An underwater manipulator's parallel jaw is closed by a piston. I need the crank that turns the piston's pull into grip; two per jaw, 24 a year.

Datum: the crank's pivot, a 10 mm pin between cheeks 38 mm apart; x outward, z toward the fingertips, y from the mid-plane. With the jaw shut, the finger's 10 mm pin is at x = −19.8, z = 60.9 mm. The finger straddles the crank there with a 12.6 mm slot.

The piston's 12 mm cross pin moves along x = −32, from z = −13 shut to +13 open. It carries a bronze slider 18 × 16 × 10 mm, lying from y = 6 to 16. The opposite crank uses the other side of the mid-plane. The cross pin goes in last, from the side. A second link turns at x = 23, 19 mm across.

At the relief setting the piston pulls 10.8 kN on this crank. Sea water and sand.

The cross pin runs straight while the crank swings, so the pull needs a slot. I mill a pocket for the slider, 16.06 mm wide and 25.5 mm long, with 6 mm walls along its sides. A thin floor shuts its outer side, and a 13 mm hole there lets the cross pin in last.

With the jaw shut the slider pushes 11.7 kN square to the slot, 34.5 mm from the pivot: 404 N·m. The 64 mm link passes that on as 6.3 kN. Where it leaves the hub it measures 12 × 19 mm, and bending alone gives 6.3 kN × 53.5 mm / 722 mm³ = 468 MPa. Stainless 316 would bend, so the crank is 420, used hardened.

The hub is 36 mm long, which fills the cheeks with 1 mm of play each side and keeps the offset lever from twisting. At 21 mm across it clears the second link by 3 mm at that link's pivot. That link swings parallel to this one, and with the jaw shut it leans 18° over the hub and clears it by 23 mm × cos 18° − 10.5 mm − 9.5 mm = 1.9 mm. Link, hub and pocket are milled from one solid piece.

CAD program (CadQuery, mm):

```python
"""Jaw crank."""

import math
import cadquery as cq


def polar(radius, angle, centre=(0, 0)):
    return centre[0] + radius * math.cos(math.radians(angle)), centre[1] + radius * math.sin(math.radians(angle))


LEAD_IN = 0.5
END_PLAY = 0.15
JAW_PIN_Z = 219
CROSS_PIN_D, SLIDER, LEVER_WALL = 12, (18, 16, 10), 6  # a slider's length, width and thickness; the wall round it
LEVER_Y, FINGER_HALF, LINK_HALF = 6, 18, 6
JAW_PIVOT = (32, 232)
JAW_LINK = 64
JAW_LEAN = -18
JAW_LINK_END = polar(JAW_LINK, 90 - JAW_LEAN)


def belt(circles, plane):
    """Tangents and arcs anticlockwise round circles (x, y, radius)."""
    runs = []
    for a, b in zip(circles, circles[1:] + circles[:1]):
        out = math.degrees(math.atan2(b[1] - a[1], b[0] - a[0]) - math.acos((a[2] - b[2]) / math.dist(a[:2], b[:2])))
        runs.append((polar(a[2], out, a), polar(b[2], out, b)))
    sketch = cq.Workplane(plane).moveTo(*runs[0][0])
    for (_, end), (onward, _) in zip(runs, runs[1:] + runs[:1]):
        sketch = sketch.lineTo(*end).tangentArcPoint(onward, relative=False)
    return sketch.close()


def ream(point, d, depth):
    """A reamed hole's cutter, from a face that looks along Y."""
    return (
        cq.Workplane("XY", origin=point)
        .polyline([(0, 0), (d / 2 + LEAD_IN, 0), (d / 2, -LEAD_IN), (d / 2, -depth), (0, -depth)])
        .close()
        .revolve(360, (0, 0), (0, 1))
    )


def slotted_lever(body, pivot, hub_r, pin):
    """The crank's hub, and the lever that reaches in to the jaw piston: its slider runs in a pocket of its inner face."""
    centre = cq.Vector(-pivot[0], 0, JAW_PIN_Z - pivot[1])
    plane = cq.Plane(origin=(0, LEVER_Y, 0), xDir=centre, normal=(0, 1, 0))
    near, far, half = pivot[0] - SLIDER[0] / 2 - 0.5, centre.Length + SLIDER[0] / 2 + 0.5, SLIDER[1] / 2 + 0.03
    thickness = FINGER_HALF - LEVER_Y

    hub = cq.Workplane("XZ").circle(hub_r).extrude(FINGER_HALF, both=True)
    lever = belt(
        [
            (far, half, LEVER_WALL),
            (near, half, LEVER_WALL),
            (0, 0, hub_r),
            (near, -half, LEVER_WALL),
            (far, -half, LEVER_WALL),
        ],
        plane,
    ).extrude(thickness)
    pocket = (
        cq.Workplane(plane)
        .center((near + far) / 2, 0)
        .rect(far - near + 4, 2 * half)
        .extrude(SLIDER[2] + END_PLAY)
        .edges("|Y")
        .fillet(4.2)
    )
    # the cross pin's way in
    pin_way = cq.Workplane(plane).center(centre.Length, 0).circle((CROSS_PIN_D + 1) / 2).extrude(thickness)

    return (
        body.union(hub)
        .union(lever)
        .cut(pocket)
        .cut(pin_way)
        .cut(ream((0, FINGER_HALF, 0), pin, 2 * FINGER_HALF))
    )


crank = belt([(0, 0, 9.5), (*JAW_LINK_END, 9.5)], cq.Plane.named("XZ")).extrude(LINK_HALF, both=True)
crank = slotted_lever(crank, JAW_PIVOT, 10.5, 10.05)
crank = crank.cut(ream((JAW_LINK_END[0], LINK_HALF, JAW_LINK_END[1]), 10.05, 2 * LINK_HALF))

result = crank
```
